A welding carriage needs a housing for its motor and control board, open at the rear and on top, where a removable back and a panel close it. Heights are from the deck, x (towards the weld) and y (towards the rear) from the deck's middle. The deck has M4 threads at (−66, 68), (62, 48) and (62, 88). The motor is 60 mm square, centred at (−12, 71) and 123 mm tall. The panel covers x = −78 to 74 and y = 26 to 110, is 2 mm thick, rises at 8° towards the weld and has its top face 167.5 mm up at x = 0; two of its M3 screws land on this piece, at x = −30 and 56 near the front edge. The back, also 2 mm thick, takes four M3 screws at x = −69 and 65, 23 and 128 mm up. A 16 mm socket and a 12 mm fuse holder sit in the wall away from the weld. Keep spatter out. Volume: 300 a year.

Three walls can come from one sheet, so I cut the box by laser from 2 mm DC01 and bend it: front wall in the middle, a side wall folded back at each end. No tool has to be paid for, and powder coating protects it.

The walls run right down to the deck and up to the panel. Only 1 mm bend reliefs stay open to spatter. Feet 18 mm wide turn inwards on both sides for the three M4 screws. The rear edges carry 14 mm flanges for the back, and the front wall has a lip bent to the panel's 8° slope.

These flanges have 4.2 mm holes for six M3 clinch nuts, because 2 mm of sheet is too thin to tap for covers that come off for service. Holes of 16.2 and 12.2 mm in the outer side wall take the socket and the fuse holder.

The part in CadQuery (millimetres):

```python
"""Control box. Its walls run from the deck to the panel and meet at the corners; only the bends' narrow reliefs stay open. Here z is measured from the floor, and the deck lies at z = 62."""

import math
import cadquery as cq

CLEAR = {3: 3.4, 4: 4.5, 5: 5.5, 6: 6.6, 10: 10.5}
CLINCH = {3: (4.2, 6.3, 1.5), 6: (8.7, 11, 4)}  # self-clinching nuts: hole, body, height
DECK_Z = 62
BOX_X, BOX_Y, BOX_T, BOX_FLANGE, BOX_FOOT, BOX_RELIEF, BOX_GAP = (-78, 74), (26, 110), 2, 14, 18, 1, 0.3
PANEL_Z, PANEL_SLOPE, PANEL_T = 229.5, 8, 2  # its height over the floor, at the middle of the deck
PANEL_Y, PANEL_SCREW_X, PANEL_SCREW_Y = sum(BOX_Y) / 2, (-30, 56), 34
BOX_SCREWS = [(-66, 68), (62, 48), (62, 88)]
BACK_SCREWS = [(x, z) for x in (BOX_X[0] + 9, BOX_X[1] - 9) for z in (85, 190)]
SOCKET_AT, FUSE_AT = (48, 145), (88, 186)  # y and z on the outer wall
SOCKET_HOLE = 16.2
FUSE_HOLE = 12.2
DOWN = (0, 0, -1)
REAR = (0, 1, 0)


def polar(radius, angle):
    return radius * math.cos(math.radians(angle)), radius * math.sin(math.radians(angle))


def slab(x, y, z):
    return (
        cq.Workplane("XY")
        .box(abs(x[1] - x[0]), abs(y[1] - y[0]), abs(z[1] - z[0]))
        .translate((sum(x) / 2, sum(y) / 2, sum(z) / 2))
    )


def fold(origin, onward, inward, width, t, leg):
    """A bend and its leg. The origin is the middle of the edge where the flat ends, on the inside."""
    r = t
    inner, outer = polar(r, -45), polar(r + t, -45)
    normal = cq.Vector(onward).cross(cq.Vector(inward))
    return (
        cq.Workplane(cq.Plane(origin, xDir=onward, normal=normal))
        .moveTo(0, 0)
        .threePointArc((inner[0], r + inner[1]), (r, r))
        .lineTo(r, r + leg)
        .lineTo(r + t, r + leg)
        .lineTo(r + t, r)
        .threePointArc((outer[0], r + outer[1]), (0, -t))
        .close()
        .extrude(width / 2, both=True)
    )


def roof(x, below=0):
    """The height at x of a plane that lies so far below the panel's underside."""
    slope = math.radians(PANEL_SLOPE)
    return PANEL_Z + x * math.tan(slope) - (PANEL_T + below) / math.cos(slope)


PANEL_ONWARD, PANEL_UP = polar(1, PANEL_SLOPE), polar(1, 90 + PANEL_SLOPE)
PANEL = cq.Plane(
    (0, PANEL_Y, PANEL_Z),
    xDir=(PANEL_ONWARD[0], 0, PANEL_ONWARD[1]),
    normal=(PANEL_UP[0], 0, PANEL_UP[1]),
)


def panel_flange(x, y, inward):
    """A flange under the panel, from the wall whose inside is at y."""
    middle = sum(x) / 2
    return fold(
        (middle, y, roof(middle, 2 * BOX_T)),
        (PANEL_UP[0], 0, PANEL_UP[1]),
        inward,
        (x[1] - x[0]) / PANEL_ONWARD[0],
        BOX_T,
        BOX_FLANGE - 2 * BOX_T,
    )


def flange_seat(x, y):
    """The notch in a wall's top edge from which that flange is bent."""
    middle = sum(x) / 2
    plane = cq.Plane(
        (middle, y, roof(middle, 2 * BOX_T)),
        xDir=(PANEL_ONWARD[0], 0, PANEL_ONWARD[1]),
        normal=(0, -1, 0),
    )
    return (
        cq.Workplane(plane)
        .center(0, BOX_FLANGE / 2)
        .rect((x[1] - x[0]) / PANEL_ONWARD[0] + 2 * BOX_RELIEF, BOX_FLANGE)
        .extrude(-BOX_T)
    )


bend, front, back = 2 * BOX_T, BOX_Y[0], BOX_Y[1] - BOX_T
left, right, low = BOX_X[0] + BOX_T + BOX_GAP, BOX_X[1] - BOX_T - BOX_GAP, DECK_Z + bend
lip, foot = (BOX_X[0] + 2 * bend, BOX_X[1] - 2 * bend), (front + 2 * bend, back - 2 * bend)

box = (
    cq.Workplane("XZ", origin=(0, front, 0))
    .polyline([(left, DECK_Z), (right, DECK_Z), (right, roof(right)), (left, roof(left))])
    .close()
    .extrude(-BOX_T)
    .cut(flange_seat(lip, front))
    .union(panel_flange(lip, front + BOX_T, REAR))
)

for outside, s in zip(BOX_X, (-1, 1)):
    inside, top = outside - s * BOX_T, min(roof(outside), roof(outside - s * BOX_T))
    corner, rear = (low + BOX_RELIEF, top - 2 * bend), roof(outside - s * BOX_FLANGE, 2 * bend)
    thickness = (inside, outside)
    side = (
        slab(thickness, (front + BOX_T + BOX_GAP, back), (DECK_Z, top))
        .cut(slab(thickness, (foot[0] - BOX_RELIEF, foot[1] + BOX_RELIEF), (DECK_Z, low)))
        .cut(slab(thickness, (back - bend, back), (DECK_Z, rear + BOX_RELIEF)))
    )
    box = (
        box.union(side)
        .cut(slab((outside - s * bend, outside), (front, front + bend), (corner[0] - BOX_RELIEF, corner[1] + BOX_RELIEF)))
        .union(fold((outside - s * bend, front + BOX_T, sum(corner) / 2), (s, 0, 0), REAR, corner[1] - corner[0], BOX_T, 1))
        .union(fold((inside, sum(foot) / 2, low), DOWN, (-s, 0, 0), foot[1] - foot[0], BOX_T, BOX_FOOT - bend))
        .union(fold((inside, back - bend, (DECK_Z + rear) / 2), REAR, (-s, 0, 0), rear - DECK_Z, BOX_T, BOX_FLANGE - bend))
    )

deck_holes = cq.Workplane("XY", origin=(0, 0, DECK_Z)).pushPoints(BOX_SCREWS).circle(CLEAR[4] / 2).extrude(BOX_T)
back_holes = cq.Workplane("XZ", origin=(0, back, 0)).pushPoints(BACK_SCREWS).circle(CLINCH[3][0] / 2).extrude(BOX_T)
panel_holes = (
    cq.Workplane(PANEL)
    .workplane(offset=-PANEL_T)
    .pushPoints([(x, -PANEL_SCREW_Y) for x in PANEL_SCREW_X])
    .circle(CLINCH[3][0] / 2)
    .extrude(-BOX_T)
)
box = box.cut(deck_holes).cut(back_holes).cut(panel_holes)
for place, d in ((SOCKET_AT, SOCKET_HOLE), (FUSE_AT, FUSE_HOLE)):
    box = box.cut(cq.Workplane("YZ", origin=(BOX_X[0], 0, 0)).pushPoints([place]).circle(d / 2).extrude(BOX_T))

result = box
```
